A care robot has a round light on each side of its body. A white cap fills the middle of the light ring and hides two screws; two caps go on each of 2,000 robots a year.

Datum: the circuit board's outer face, on the ring's axis.
- The light ring's bore is 35 mm at the datum and widens outward by 0.7 degrees a side; the cap is joined to it for good.
- Two M3 button heads, steel, 5.7 mm across and 1.65 mm high, stand 7 mm above and below the axis.
- Ring and cap come off together for service, lifted with a pick at the ring's lower edge, and must hold by themselves otherwise. No fixing may show.
- The outer surface continues the body's curve, 0.3 mm proud: about 9 mm out at the middle, 6 at the lower edge, 12 at the upper.
- Patients touch it; it is wiped daily.

The screws under the cap are steel, so they can hold it: two disc magnets, 6 x 2.5 mm, cling to their heads, and nothing shows outside. The cap is moulded in white ABS, since its face is a double-curved piece of the body's surface.

The disc is 34.85 mm across, leaving 0.1 to 0.23 mm a side for glue in the ring's widening bore. The skin is 1.8 mm thick, and a rim about 3.5 mm deep gives the glue its area.

Two bosses, 7 mm above and below the axis, hold the magnets in 6.1 mm seats. The magnets are glued in: the seats are 0.1 mm wider and open toward the screws, so a loose magnet would stay on its screw and let the cap go. Each seat narrows to about 5.1 mm behind the magnet, which sets its depth. The bosses end 1.95 mm above the board and the magnets at 1.65, so the magnets touch the screw heads first.

A stub 4.5 mm wide under the lowest part of the rim takes the gate, so its scar is hidden.

The model, in FreeCAD:

```python
"""Hand cap."""

import math
import FreeCAD as App
import Part
from FreeCAD import Vector

UP = Vector(0, 0, 1)
DOWN = Vector(0, 0, -1)
REAR = Vector(0, 1, 0)
SIDES = (1, -1)
DRAFT = 1
SLIGHT = 0.7
RING_BOARD_T = 1
ARM_HAND = (-8, 540, 31)
ARM_CROWN = [(94, 500), (113, 620), (116, 745)]  # x, z
RING_BORE = 35
RING_FLOOR = 92
RING_SCREWS = 14
MAGNET_D, MAGNET_T, MAGNET_SEAT, CAP_MAGNET_Z = 6, 2.5, 6.1, 1.65  # the hand caps cling to the heads of the arm screws
CAP_GATE_W, CAP_GATE_T, CAP_GATE_Y = 4.5, 0.8, -17.2  # a stub under the hand cap's rim, at which its gate is cut off


def peg(point, way, d, length, draft=0):
    """A round boss or hole; with draft it widens along way."""
    if not draft:
        return Part.makeCylinder(d / 2, length, point, way)
    return Part.makeCone(d / 2, d / 2 + length * math.tan(math.radians(draft)), length, point, way)


def block(x0, x1, y0, y1, z0, z1):
    return Part.makeBox(x1 - x0, y1 - y0, z1 - z0, Vector(x0, y0, z0))


def hand_crown(drop):
    """The arm's crown, from the middle of the ring's foot, with z along the ring's axis."""
    foot = RING_FLOOR + RING_BOARD_T

    def point(x, z):
        return Vector(0, z - ARM_HAND[1], x - foot)

    start, middle, end = [point(x - drop, z) for x, z in ARM_CROWN]
    arc = Part.Arc(start, middle, end).toShape()
    sides = Part.makePolygon([end, point(30, ARM_CROWN[2][1]), point(30, ARM_CROWN[0][1]), start])
    profile = Part.Face(Part.Wire([arc] + sides.Edges))
    axis = Vector(0, 0, -foot)
    profile.rotate(axis, REAR, -60)
    return profile.revolve(axis, REAR, 120)


hollow = peg(Vector(0, 0, 0), UP, RING_BORE - 3, 20, -DRAFT).common(hand_crown(1.5))

bosses = []  # seats of the magnets
for side in SIDES:
    y = side * RING_SCREWS / 2
    boss = peg(Vector(0, y, CAP_MAGNET_Z + 0.3), UP, MAGNET_SEAT + 2.1, 20, SLIGHT)
    boss = boss.cut(peg(Vector(0, y, CAP_MAGNET_Z + MAGNET_T), DOWN, MAGNET_SEAT, MAGNET_T, SLIGHT))
    boss = boss.cut(peg(Vector(0, y, CAP_MAGNET_Z), UP, MAGNET_D - 0.8, 21, -SLIGHT))
    bosses.append(boss.common(hand_crown(1)))

cap = peg(Vector(0, 0, 0), UP, RING_BORE - 0.15, 20)
cap = cap.common(hand_crown(-0.3))
cap = cap.cut(hand_crown(3.2))
cap = cap.cut(hollow)
for boss in bosses:
    cap = cap.fuse(boss)
cap = cap.fuse(block(-CAP_GATE_W / 2, CAP_GATE_W / 2, CAP_GATE_Y, CAP_GATE_Y + CAP_GATE_T, CAP_MAGNET_Z + 0.3, CAP_MAGNET_Z + 2))

result = cap.removeSplitter()
Part.show(result)
```
